Reception staff open this flap in a robot's back to drop in a new paper roll; visitors must not. It closes an opening 165 wide and 124 high, corner radius 5, in a flat part of a painted ABS shell 3 mm thick, and must lie flush, with a ledge 3.1 mm below the outer face behind it. From the opening's centre, a keyed cam lock sits 42 mm up; its barrel is 19 mm across with two upright flats 16 mm apart. Two small hooks, 64 mm to either side, will be glued behind the lower edge, and two 10 mm magnets behind the top corners, 64 out and 44 up. To open, the flap tips out about 20° at the top and lifts off its hooks. We need 300 a year.

The shell is flat here, so the flap can be a flat plate. I cut it from 3 mm ABS sheet: the same thickness as the shell brings it flush to 0.1 mm on the ledge, and the same plastic takes the same paint.

It measures 164 x 123 mm, which leaves a seam of 0.5 mm all round. The corners have a 4.5 mm radius, so the seam keeps its width there.

The only opening is for the lock. It follows the barrel with 0.1 mm to spare, 19.2 mm across with flats 16.2 apart, and the flats stop the barrel from turning with the key.

Hooks and magnets are glued to the plain back, so nothing else is needed in the plate. Outline and lock hole are routed in one clamping, with no tool to pay off over 300 pieces. A 2 mm cutter leaves only 0.04 mm in the corners of the lock hole, less than the play there. A laser would melt the edges of ABS and give off toxic fumes.

The part in FreeCAD (millimetres):

```python
"""Paper flap."""

import math

import FreeCAD as App
import Part
from FreeCAD import Vector

WALL = 3  # formed ABS shells
SEAM = 1  # the flap is this much smaller than its opening, half on each side
FLAP_W, FLAP_H, FLAP_R, LOCK_S = 165, 124, 5, 42
LOCK_D = 19
LOCK_FLATS = 16


def flap_outline(inset=0):
    x = FLAP_W / 2 - inset
    y = FLAP_H / 2 - inset
    r = max(FLAP_R - inset, 4)
    up = Vector(0, 0, 1)
    return Part.Face(Part.Wire([
        Part.makeLine(Vector(x, -y + r, 0), Vector(x, y - r, 0)),
        Part.makeCircle(r, Vector(x - r, y - r, 0), up, 0, 90),
        Part.makeLine(Vector(x - r, y, 0), Vector(-x + r, y, 0)),
        Part.makeCircle(r, Vector(-x + r, y - r, 0), up, 90, 180),
        Part.makeLine(Vector(-x, y - r, 0), Vector(-x, -y + r, 0)),
        Part.makeCircle(r, Vector(-x + r, -y + r, 0), up, 180, 270),
        Part.makeLine(Vector(-x + r, -y, 0), Vector(x - r, -y, 0)),
        Part.makeCircle(r, Vector(x - r, -y + r, 0), up, 270, 360),
    ]))


def lock_section(play=0):
    r = LOCK_D / 2 + play
    x = LOCK_FLATS / 2 + play
    y = math.sqrt(r**2 - x**2)
    return Part.Face(Part.Wire([
        Part.Arc(Vector(x, y, 0), Vector(0, r, 0), Vector(-x, y, 0)).toShape(),
        Part.makeLine(Vector(-x, y, 0), Vector(-x, -y, 0)),
        Part.Arc(Vector(-x, -y, 0), Vector(0, -r, 0), Vector(x, -y, 0)).toShape(),
        Part.makeLine(Vector(x, -y, 0), Vector(x, y, 0)),
    ]))


flap = flap_outline(SEAM / 2).extrude(Vector(0, 0, -WALL))
lock = lock_section(0.1).extrude(Vector(0, 0, -WALL))
flap = flap.cut(lock.translated(Vector(0, LOCK_S, 0)))

result = flap
Part.show(result)
```
